Job: add as much mass as possible to the side of a sliding block that trims a satellite's balance. Each block takes two, one on either side, and the same piece must fit both. That makes 16 a year.

Take x from the middle of the block's core and z from the drive screw's axis. The core's side face is 100 mm long and runs from z −58 to 31. It has holes for M6 at x ±42, z −50 and 23. A cover plate lies on top at z 31 and is held by M6 screws at x ±25, 8 mm out from the core's face. End plates close both ends at x ±50; their M6 screws come in along x, also 8 mm out, at z −30 and 8.

Nothing may stand more than 17 mm off the core's face, screw heads included. Cover and end plates weigh 3.4 kg together and hang on the two side pieces. Launch brings 20 g in any direction.

Mass is the purpose, so the piece is a plain slab of 304 stainless steel, 100 × 16 × 89 mm, milled from plate. It weighs about 1.05 kg, and 16 mm keeps it 1 mm inside the room allowed.

Four M6 screws hold it to the core. At each corner a 16 × 16 mm notch, 7 mm deep, sinks the 6 mm heads below the surface. The notches are open to two edges, which is quick to mill, and 9 mm of steel remains under each head. At 20 g the slab and half of the plates that hang on the pair pull with about 540 N, or 135 N a screw.

The neighbours screw into its edges: two M6 threads in the top and two in each end, all 9 mm deep and in the middle of the thickness. The hole pattern is symmetrical about x = 0, so a half turn makes the same piece fit the other side.

The part in build123d (millimetres):

```python
"""Side weight."""

from functools import cache
from math import radians, tan
from build123d import *

UP = (0, 0, 1)
RIGHT = (0, -1, 0)
SIDES = (-1, 1)


def four(a, b):
    return [(i * a, j * b) for i in SIDES for j in SIDES]


PITCH = {2.5: 0.45, 3: 0.5, 4: 0.7, 5: 0.8, 6: 1, 12: 1.25}
CLEAR = {2.5: 2.9, 3: 3.4, 4: 4.5, 5: 5.5, 6: 6.6}
DRILL_POINT = 140
BLOCK_W = 104
BLOCK_TOP = 47
BLOCK_BOTTOM = -58
WEIGHT_T = 16
CORE_L = 100
CORE_TOP = BLOCK_TOP - WEIGHT_T
SIDE_MID = (CORE_TOP + BLOCK_BOTTOM) / 2
NOTCH_DEPTH = 7
WEIGHT_THREAD = 9
WEIGHT_Y = (BLOCK_W - WEIGHT_T) / 2
WINDOW_R = 6.5
TOP_SCREWS = four(25, WEIGHT_Y)
SIDE_SCREWS = [(s * (CORE_L - WEIGHT_T) / 2, z) for s in SIDES for z in (BLOCK_BOTTOM + WEIGHT_T / 2, CORE_TOP - WEIGHT_T / 2)]
END_SIDE_ZS = (-30, 8)


def facing(point, way):
    """The place of something whose +z looks along way."""
    return Plane(point, z_dir=way).location


def section(points):
    """Half the section of a round piece, as (radius, z), to be revolved about z."""
    with BuildSketch(Plane.XZ) as half:
        Polygon(*points, align=None)
    return half.sketch


@cache
def hole(d, depth, sink=0, point=False, core=None):
    """A hole from z = 0 down. sink: diameter of a 90 degree countersink; core: (diameter, depth) of the tap drill below a thread."""
    mouth = [(0, 0), (sink / 2, 0), (d / 2, (d - sink) / 2)] if sink else [(0, 0), (d / 2, 0)]
    last, deep = core or (d, depth)
    floor = [(d / 2, -depth)] + ([(last / 2, -depth), (last / 2, -deep)] if core else [])
    with BuildPart() as tool:
        revolve(section(mouth + floor + [(0, -deep - point * last / 2 / tan(radians(DRILL_POINT / 2)))]), Axis.Z)
    return tool.part


def tap_drill(d, pitch=None):
    return round(d - (pitch or PITCH[d]) + 0.001, 1 if d > 3 else 2)


def drilled_depth(d, thread, pitch=None):
    return thread + round(3 * (pitch or PITCH[d]) + 0.5)


def blind_thread(d, depth):
    return hole(d, depth, point=True, core=(tap_drill(d), drilled_depth(d, depth)))


def cut(tool, points, way=UP):
    """Sinks the tool at each point into the face that looks along way."""
    with Locations(*[facing(p, way) for p in points]):
        add(tool, mode=Mode.SUBTRACT)


def at_y(y, points):
    return [(x, y, z) for x, z in points]


def side_notches():
    with BuildSketch(Plane.XZ.offset(WEIGHT_T / 2)) as seats:
        with Locations(*[(x, SIDE_MID + z) for x, z in four(CORE_L / 2, CORE_TOP - SIDE_MID)]):
            RectangleRounded(2 * WEIGHT_T, 2 * WEIGHT_T, WINDOW_R)
    return seats.sketch


with BuildPart() as weight:
    with Locations((0, 0, SIDE_MID)):
        Box(CORE_L, WEIGHT_T, CORE_TOP - BLOCK_BOTTOM)
    extrude(side_notches(), -NOTCH_DEPTH, mode=Mode.SUBTRACT)
    cut(hole(CLEAR[6], WEIGHT_T), at_y(-WEIGHT_T / 2, SIDE_SCREWS), RIGHT)
    cut(blind_thread(6, WEIGHT_THREAD), [(x, 0, CORE_TOP) for x, y in TOP_SCREWS[::2]])
    for s in SIDES:
        cut(blind_thread(6, WEIGHT_THREAD), [(s * CORE_L / 2, 0, z) for z in END_SIDE_ZS], (s, 0, 0))

result = weight.part
```
